- Purpose: carries a pneumatic wrist under a robot's vertical arm, so that the wrist can be taken off from below while the arm stays up, and goes back in the same place.
- Datum: the arm's axis, at the flat underside of its end plate.
- Arm side: M6 threads at (±26, ±34), two 5 mm dowel holes at (±27, 0). The head of an M8 screw, 13 mm across and 8 mm high, stands out at (−15, 0).
- Wrist side: a cylinder body 52 × 52 mm and 80 mm long, centred on the axis. Four M5 screws at (±20, ±20) run down through it and hold the whole wrist together.
- Load: 5 kg up to 227 mm off the axis, about 11 N m, plus the wrist's weight.
- 300 a year.

The load is small: 11 N m over two pairs of screws 68 mm apart is about 80 N on each. Access and the screw heads decide the plate.

Its thickness comes from the M8 head that stands out of the arm. A 14 mm hole swallows it, and 10 mm of plate covers its 8 mm with 2 mm to spare above the cylinder. The wrist's four M5 heads sink 6 mm into the upper face, so the plate lies flat on the arm. They are tightened on the bench, before the flange goes up.

The plate is 64 × 80 mm. The longer side takes the M6 screws past the cylinder, and their 10 mm heads clear its body by 3 mm, so a key reaches them from below. Two dowels stay pressed in the flange and slip into the arm, which brings the wrist back to its place.

It is milled from both sides in 6061 and anodised.

The model, in build123d:

```python
"""Wrist flange. z points up, and z = 0 lies 12 above the brief's datum, so the upper face is at z = -12."""

import math
from build123d import *

def grid(us, vs):
    return [(u, v) for u in us for v in vs]


def pair(half, middle=0):
    return [middle - half, middle + half]


CLEAR = {3: 3.4, 4: 4.5, 5: 5.5, 6: 6.6, 8: 9, 10: 11, 12: 13.5, 20: 22}  # ISO 273, medium
COUNTERBORE = {5: (9.5, 6), 6: (11, 7), 8: (14, 9)}  # diameter, depth
PIN_PRESS = 0.02
ARM_END_T = 12
ARM_END_SCREW = (-15, 0)
FLANGE_T, FLANGE_SCREWS, FLANGE_DOWELS = 10, grid(pair(26), pair(34)), grid(pair(27), [0])
HAND_TOP = -ARM_END_T - FLANGE_T
WRIST_BOLTS = grid(pair(20), pair(20))
WAY = {"x": Vector(1, 0, 0), "y": Vector(0, 1, 0), "z": Vector(0, 0, 1)}
ACROSS = {"x": Plane.YZ, "y": Plane.XZ, "z": Plane.XY}


def outline(corners):
    """A face through corners (u, v) or (u, v, radius)."""
    points, ends, edges = [Vector(c[0], c[1]) for c in corners], [], []
    for k, (corner, p) in enumerate(zip(corners, points)):
        if len(corner) == 2 or not corner[2]:
            ends.append((p, p, None))
            continue
        a, b = (points[k - 1] - p).normalized(), (points[(k + 1) % len(points)] - p).normalized()
        half = math.acos(a.dot(b)) / 2
        leg = corner[2] / math.tan(half)
        ends.append((p + a * leg, p + b * leg, p + (a + b).normalized() * (corner[2] / math.sin(half) - corner[2])))
    for (start, end, crown), following in zip(ends, ends[1:] + ends[:1]):
        if crown is not None:
            edges.append(Edge.make_three_point_arc(start, crown, end))
        if (following[0] - end).length > 1e-6:
            edges.append(Edge.make_line(end, following[0]))
    face = Face(Wire(edges))
    return face if face.normal_at().Z > 0 else -face


def rect(us, vs, r=0):
    return outline([(us[0], vs[0], r), (us[1], vs[0], r), (us[1], vs[1], r), (us[0], vs[1], r)])


def disc(d, at=(0, 0)):
    return Face(Wire.make_circle(d / 2, Plane((*at, 0))))


def pad(sketch, axis, start, end, mode=Mode.ADD):
    """Extrudes one face or several along an axis."""
    faces = [Pos(WAY[axis] * min(start, end)) * (ACROSS[axis] * f) for f in (sketch if isinstance(sketch, list) else [sketch])]
    extrude(faces, abs(end - start), dir=WAY[axis], mode=mode)


def pocket(sketch, axis, start, end):
    pad(sketch, axis, start, end, Mode.SUBTRACT)


def holes(d, points, axis, start, end):
    pocket([disc(d, p) for p in points], axis, start, end)


def counterbores(size, points, axis, head_side, far_side, depth=None):
    holes(CLEAR[size], points, axis, head_side, far_side)
    holes(COUNTERBORE[size][0], points, axis, head_side, head_side + math.copysign(depth or COUNTERBORE[size][1], far_side - head_side))


bolts = WRIST_BOLTS

through = ("z", -ARM_END_T, HAND_TOP)
with BuildPart() as p:
    pad(rect(pair(32), pair(40), 4), *through)
    counterbores(5, bolts, *through)
    holes(CLEAR[6], FLANGE_SCREWS, *through)
    holes(5 - PIN_PRESS, FLANGE_DOWELS, *through)
    holes(COUNTERBORE[8][0], [ARM_END_SCREW], *through)

result = p.part
```
